Inside a doorknob's housing, this part turns with an 8 mm square spindle and winds the return spring whichever way the knob goes; ten a year are needed. Heights are from the housing's floor: the cover is at 25.5 mm, and the knob's 16 mm shank ends at 20.5 mm. The spring's coil, of 1.5 mm wire, 22.5 mm inside and closing to 21.2 mm, lies between 10.7 and 20.8 mm, and its legs leave it at a tangent, rising 42° outward on both sides to rest on 9 mm posts 26 mm from the axis. One leg must be lifted while the other stays, with up to 0.34 N m; rotation must end at 90° each way against a fixed block 3.5 mm high, between radii of 13 and 21 mm, that spans 70° each side of the top.

Hub, driver and stop in one piece make a shape for powder printing in PA12.

The coil stays loose on the 20 mm hub even when it has closed to 21.2 mm. A 22 mm bead at the hub's end lets the 22.5 mm coil slip over; the legs then press the coil on to one side of the hub, where the bead stands 1 mm proud and keeps it from walking off. Below the coil is a 40 mm disc, which passes the posts with 1.5 mm to spare.

One curved wall, 4 mm thick, stands on the disc, and its two ends lie under the legs. Turning either way lifts one leg. The end pushes 9 mm along the leg, so 0.34 N m makes about 38 N: 20 N along the arc and 32 N outward, up to 9.5 mm above the disc. Even if only the last 10 mm of the wall resist, its root sees 32 × 9.5 / 27 + 20 × 9.5 / 67 = 14 MPa, and printed PA12 bears some 45 MPa. Wall and hub run to 0.5 mm under the cover, so no leg can slip over.

Under the disc an ear spans 20° each side of the bottom. It meets the block after 180 − 70 − 20 = 90°. The square hole is 8.3 mm, and a 16.5 mm socket clears the shank.

The part in CadQuery (millimetres):

```python
"""Spring carrier. The coil slips over the hub's bead, and its legs then press it on to the hub, between bead and disc. The knob's shank stands in the hub's end. z = 0 lies 21.5 mm above the housing's floor, and y points to the top."""

from math import asin, cos, degrees, hypot, radians, sin
import cadquery as cq

EDGE = 0.5  # lead-in chamfer
PRINT_PLAY = 0.5
DRUM_D = 64
DRUM_DEPTH = 21.5
ROSE_SCREW_X = 26
STUMP_D = 9
ROSE_RECESS = (DRUM_D + PRINT_PLAY, 4)  # the cover (rose) is hollow, and sits on the end of the housing (drum)
JOURNAL_D = 16
SPINDLE = 8
COIL_R = 12
COIL_WIRE = 1.5
COIL_Z = -10
COIL_LEAN = degrees(asin((COIL_R + (STUMP_D + COIL_WIRE) / 2) / ROSE_SCREW_X))
CARRIER_D, CARRIER_HUB, CARRIER_BACK, LUG_D, LUG_ALONG, STOP_EAR, STOP_H = 40, 20, -17, 4, 9, 20, 4
CARRIER_TOP, BEAD_D, BEAD_H = ROSE_RECESS[1] - PRINT_PLAY, 22, 3


def polar(r, angle):
    return r * cos(radians(angle)), r * sin(radians(angle))


def half_section(outside, inside):
    """A turned section from (radius, z) corners, both lists from the bottom up."""
    return cq.Workplane("XZ").polyline([*outside, *inside[::-1]]).close()


def sleeve_lines(d, z0, z1, way=1, edge=EDGE):
    """A round face with both ends chamfered: way 1 outside, -1 in a bore."""
    r = d / 2
    return [(r - way * edge, z0), (r, z0 + edge), (r, z1 - edge), (r - way * edge, z1)]


SHANK_FOOT = -1


def sector(inner, outer, middle, half, z):
    return (
        cq.Workplane("XY", origin=(0, 0, z))
        .moveTo(*polar(inner, middle - half))
        .lineTo(*polar(outer, middle - half))
        .threePointArc(polar(outer, middle), polar(outer, middle + half))
        .lineTo(*polar(inner, middle + half))
        .threePointArc(polar(inner, middle), polar(inner, middle - half))
        .close()
    )


def leg_point(side, along, outward=0):
    """A point by the spring's leg on that side, which leaves the coil at a tangent."""
    (x, y), (dx, dy) = polar(COIL_R + outward, COIL_LEAN - 90), polar(along, COIL_LEAN)
    return side * (x + dx), y + dy


hub, foot, bead, socket = CARRIER_HUB / 2, PRINT_PLAY - DRUM_DEPTH, CARRIER_TOP - BEAD_H, SHANK_FOOT - PRINT_PLAY
carrier = half_section(
    [(hub, foot), (hub, bead), (BEAD_D / 2, bead), *sleeve_lines(BEAD_D, bead, CARRIER_TOP)[2:]],
    [(0, foot), (0, socket), ((JOURNAL_D + PRINT_PLAY) / 2, socket), *sleeve_lines(JOURNAL_D + PRINT_PLAY, socket, CARRIER_TOP, -1)[2:]],
).revolve(360, (0, 0, 0), (0, 1, 0))

disc = cq.Workplane("XY", origin=(0, 0, CARRIER_BACK)).circle(CARRIER_D / 2).extrude(COIL_Z - 1 - CARRIER_BACK)

# one curved wall, whose ends drive the spring's legs
x, y = leg_point(1, LUG_ALONG, (COIL_WIRE + LUG_D) / 2)
wall_r = hypot(x, y)
inner, outer = wall_r - LUG_D / 2, wall_r + LUG_D / 2
xi, yi = x * inner / wall_r, y * inner / wall_r
xo, yo = x * outer / wall_r, y * outer / wall_r
wall = (
    cq.Workplane("XY", origin=(0, 0, CARRIER_BACK))
    .moveTo(-xo, yo)
    .threePointArc((0, -outer), (xo, yo))
    .tangentArcPoint((xi, yi), relative=False)
    .threePointArc((0, -inner), (-xi, yi))
    .tangentArcPoint((-xo, yo), relative=False)
    .close()
    .extrude(CARRIER_TOP - CARRIER_BACK)
)

stop = sector(CARRIER_HUB / 2 - 1, CARRIER_D / 2, -90, STOP_EAR, CARRIER_BACK).extrude(-STOP_H)

result = (
    carrier.union(disc)
    .union(wall)
    .union(stop)
    .cut(cq.Workplane("XY").box(SPINDLE + 0.3, SPINDLE + 0.3, 4 * DRUM_DEPTH))
)
```
